This is the fixed magnetic core of a 0.4 W solenoid that lifts a small armature. Depths count down from the inner face of the steel can, which closes the magnetic circuit over the coil.

- Can: the pole must touch it at depth 0 and pass its flux there.
- Armature: 5.8 x 2.8 mm with 0.5 mm corners. Its top rests at 8.5 mm, and it must rise 0.2 mm.
- Bobbin: its plastic bore is 5.75 x 2.75 mm down to 6.5 mm and 5.95 x 2.95 mm below that. It has to hold the pole.
- Spring: 1.1 mm outside, 7.3 mm long when free, 0.12 N/mm. It stands on the middle of the armature and must press with 0.34 N at rest.
- Up to 3 strokes a second; the coil reaches about 72 °C, an estimate.
- We need 200,000 a year.

The pole has to carry flux well, lose it when the current stops, and end exactly 0.2 mm above the armature. I press and sinter it from ferritic stainless powder. That gives the 5.8 x 2.8 mm section without machining, and the metal needs no plating on the face at the gap.

Its length is 8.3 mm, from the can to the gap. The face is ground, because an error of 0.05 mm in length would change the gap by a quarter. The other end lies flush with the bobbin, so that the can bears on it; a space there would act as a second air gap.

The section is 0.05 mm larger than the upper bore each way, so the pole holds by its press fit over 6.5 mm.

The spring needs 0.34 / 0.12 = 2.8 mm of squeeze, which leaves it 4.5 mm long. Less the 0.2 mm gap, its hole is 4.3 mm deep. At 1.2 mm wide, the hole takes only 1.1 of the face's 16 mm².

The part in CadQuery (millimetres):

```python
"""Pole. Pressed flush into the bobbin; the can bears on its end and carries the flux back.

Drawn upside down: Z = 0 is the end at the can, Z counts the depth, and the top face, with the spring's hole, is the one at the gap.
"""

import cadquery as cq

CAN_TOP = 29
CAN_T = 0.4
CORE_L = 5.8
CORE_W = 2.8
CORE_R = 0.5
POLE_Z = 20.3
POLE_TOP = CAN_TOP - CAN_T
POLE_WELL = 4.3


def drilled(top, drill, depth):
    """The room that a drill leaves."""
    return (
        cq.Workplane("XZ")
        .polyline([
            (0, top),
            (drill / 2, top),
            (drill / 2, top - depth),
            (0, top - depth - 0.3 * drill),
        ])
        .close()
        .revolve(360, (0, 0), (0, 1))
    )


blank = (
    cq.Workplane("XY")
    .rect(CORE_L, CORE_W)
    .extrude(POLE_TOP - POLE_Z)
    .edges("|Z")
    .fillet(CORE_R)
)

result = blank.cut(drilled(POLE_TOP - POLE_Z, 1.2, POLE_WELL))
```
